Fixed internal gear of a robot joint's last planetary stage; it also holds both output bearings. Heights run forward from its rear end, where another ring presses on it.

- Planets: three, 24 teeth, module 0.6, 20°, shift -0.3, 15 mm over tips, 10.8 mm off the axis, faces from 4.95 to 11.95. The stage has 60 ring teeth.
- Bearings 30 x 37 x 4 mm: one from 0.1 to 4.1, the other ending near 16.8 with a picked spacer of 0.5 to 0.95 mm behind it. They bear 15 N m of tilt and must run true to the teeth.
- Gear housing: bore 40 mm from 2.8 forward and 41.6 mm behind that, shoulder at 16.9, recessed 0.4 mm within 37.2 mm. Three keyways 4 mm wide at 0°, 120° and 240°, 44 mm across, open from 0 to 2.8.
- Loads: 16.7 N m, reversing, and 6 kN of end clamping that must miss the bearings.
- No nitriding is available.
- 2,000 a year.

Teeth and bearing seats in one piece cannot drift apart, so I make a single sleeve, 16.9 mm long. It is turned from 42CrMo4 bought at 30 HRC and broached right through. The tooth roots lie on 36.9 mm, just inside the 36.995 mm seats, so the broach passes without marking them. The teeth stay at 30 HRC: we cannot nitride, and induction hardening would go right through teeth 0.95 mm high into the thin rim and warp the ring. Each planet puts 16.7 / (3 x 0.018) = 309 N on 7 mm of face, about 640 MPa of contact pressure, and this steel bears about 750 MPa. Both seats are then ground in one holding.

The toothed band is 8.2 mm wide and its ends are the bearings' shoulders. The rear bearing lies 0.1 mm inside its end, and the front one, on a thick spacer, can stand out into the housing's recess, so the clamping runs through the wall: 6 kN on 180 mm² is 33 MPa.

Outside, 39.97 mm slides into the housing and leaves 1.5 mm of rim behind the teeth, 2.5 modules. Three lugs, 3.95 mm wide and 2.5 mm long, take 16.7 / (3 x 0.0214) = 260 N each.

The model, in CadQuery:

```python
"""Second ring gear. Carries the seats of both output bearings, in line with its teeth."""

import math
import cadquery as cq

BODY_D = 55
COVER_H, BASE_T, MOTOR_H, GEAR_H, FLANGE_PROUD = 10, 1.5, 27, 17, 1
LEAD_IN, BREAK = 0.3, 0.2  # chamfers of seats and of other edges
SLIP = 0.03
FLANGE_T = 5
MODULE, PRESSURE_ANGLE, SHIFT, BACKLASH = 0.6, 20, 0.3, 0.015  # the backlash comes off each gear of a mesh
SUN_TEETH = 12
PLANET_TEETH = 24
RING_TEETH = 60
ORBIT_PCD = MODULE * (SUN_TEETH + PLANET_TEETH)
ADDENDUM = 0.8  # of the planets, in modules: stub teeth let the ring's broach pass its bearing seats
PLANET_D = MODULE * (PLANET_TEETH + 2 * ADDENDUM - 2 * SHIFT)
RING_ROOT_D = ORBIT_PCD + PLANET_D + 0.5 * MODULE
RING_BORE, RING_D, ROOT_R = 35, 40, 0.2  # tips shortened to clear the planets' roots
RING_SEAT = RING_D - SLIP
LUGS, LUG_D, LUG_H, KEYWAY_W = 3, 43.8, 2.5, 4  # each ring gear's own keys, which slide in the gear housing's skirt
LUG_W, LUG_FOOT_D, LUG_R = KEYWAY_W - 0.05, RING_D - 0.2, 1
SECOND_RING_W = 8.2
MAIN_D = 37
MAIN_W = 4
SPACER_T = 0.5
MAIN_SUNK = 0.1  # the bearings lie under the ring gear's ends, clear of the rim screws' force
MAIN_SEAT = MAIN_D - 0.005  # K6, steel in steel
Z_BASE = COVER_H
Z_MOTOR = Z_BASE + BASE_T
Z_GEAR = Z_MOTOR + MOTOR_H
Z_FRONT = Z_GEAR + GEAR_H
Z_TOP = Z_FRONT + FLANGE_PROUD
Z_FLANGE = Z_TOP - FLANGE_T
Z_FRONT_BEARING = Z_FLANGE - MAIN_W
Z_SPACER = Z_FRONT_BEARING - SPACER_T
Z_REAR_BEARING = Z_SPACER - SECOND_RING_W - MAIN_W
Z_SECOND_RING = Z_REAR_BEARING - MAIN_SUNK
SECOND_RING_L = Z_FLANGE + MAIN_SUNK - Z_SECOND_RING
SEAT_L = MAIN_SUNK + MAIN_W
SECOND_RING_IN = [
    (MAIN_SEAT, 0, BREAK), (MAIN_SEAT, SEAT_L), (RING_BORE, SEAT_L, BREAK), (RING_BORE, SEAT_L + SECOND_RING_W, BREAK),
    (MAIN_SEAT, SEAT_L + SECOND_RING_W), (MAIN_SEAT, SECOND_RING_L, BREAK)]


def ring_outside(length):
    """A ring gear's seat, in front of the collar that its lugs are milled from."""
    return [(LUG_D, 0, BREAK), (LUG_D, LUG_H, BREAK), (RING_SEAT, LUG_H), (RING_SEAT, length, LEAD_IN)]


def polar(radius, angle):
    return cq.Vector(radius * math.cos(math.radians(angle)), radius * math.sin(math.radians(angle)))


def half_section(outside, inside):
    """The outline that a turned piece is revolved from, as points with the chamfers cut."""
    corners = outside + inside[::-1]
    places = [cq.Vector(d / 2, z) for d, z, *_ in corners]
    points = []
    for i, (_, _, *edge) in enumerate(corners):
        here = places[i]
        if edge:
            for other in (places[i - 1], places[(i + 1) % len(places)]):
                points.append(here + (other - here).normalized() * edge[0])
        else:
            points.append(here)
    return [(p.x, p.y) for p in points]


def flank(teeth, shift, thinner, root_d, tip_d, steps=5):
    """An involute flank from root to tip, as radius and angle from the tooth's middle."""
    alpha = math.radians(PRESSURE_ANGLE)
    base = MODULE * teeth / 2 * math.cos(alpha)
    half = (math.pi / 2 + 2 * shift * math.tan(alpha) - thinner / MODULE) / teeth + math.tan(alpha) - alpha
    first, last = (math.sqrt(max(d / 2 / base, 1) ** 2 - 1) for d in (root_d, tip_d))
    rolls = [first + (last - first) * k / steps for k in range(steps + 1)]
    return [(base * math.hypot(1, t), math.degrees(half - t + math.atan(t))) for t in rolls]


def toothed(teeth, shift, thinner, root_d, tip_d, tip_r):
    """The outline of a hole with inner teeth and a gap on +x, whose roots tip_r rounds."""
    side = flank(teeth, shift, thinner, root_d, tip_d)
    foot, pitch = side[0][1], 360 / teeth
    lean = math.radians(PRESSURE_ANGLE + side[-1][1])
    land = side[-1][1] - math.degrees(tip_r * (1 - math.sin(lean)) / math.cos(lean) / (tip_d / 2))
    side = flank(teeth, shift, thinner, root_d, tip_d - 2 * tip_r * (1 - math.sin(lean)))
    tooth = []
    for way in (-1, 1):
        face = cq.Edge.makeSpline([polar(r, way * t) for r, t in side])
        tooth += [face, cq.Edge.makeTangentArc(face.endPoint(), face.tangentAt(1), polar(tip_d / 2, way * land))]
    tooth.append(cq.Edge.makeThreePointArc(*[polar(tip_d / 2, t) for t in (-land, 0, land)]))
    tooth.append(cq.Edge.makeThreePointArc(*[polar(root_d / 2, t) for t in (foot, pitch / 2, pitch - foot)]))
    return cq.Wire.assembleEdges([
        edge.rotate(cq.Vector(0, 0, 0), cq.Vector(0, 0, 1), pitch * k) for k in range(teeth) for edge in tooth])


RING_FORM = (RING_TEETH, -SHIFT, -BACKLASH, RING_BORE - 0.1, RING_ROOT_D)
length = SECOND_RING_L
inside = SECOND_RING_IN

lugs = (
    cq.Workplane("XY")
    .circle(LUG_FOOT_D / 2)
    .extrude(LUG_H)
    .polarArray(RING_D / 2, 0, 360, LUGS)
    .rect(LUG_D - RING_BORE, LUG_W)
    .extrude(LUG_H)
    if False else
    cq.Workplane("XY").circle(LUG_FOOT_D / 2).extrude(LUG_H).union(
        cq.Workplane("XY").polarArray(RING_D / 2, 0, 360, LUGS).rect(LUG_D - RING_BORE, LUG_W).extrude(LUG_H))
)
lugs = (
    lugs.edges("|Z")
    .filter(lambda e: math.hypot(e.Center().x, e.Center().y) < RING_D / 2)
    .fillet(LUG_R)
)
ring = (
    cq.Workplane("XZ")
    .polyline(half_section(ring_outside(length), inside))
    .close()
    .revolve(360, (0, 0, 0), (0, 1, 0))
    .cut(cq.Workplane("XY").circle(BODY_D / 2).extrude(LUG_H).cut(lugs))
    .cut(cq.Workplane(obj=toothed(*RING_FORM, tip_r=ROOT_R)).toPending().extrude(length))
)

result = ring
```
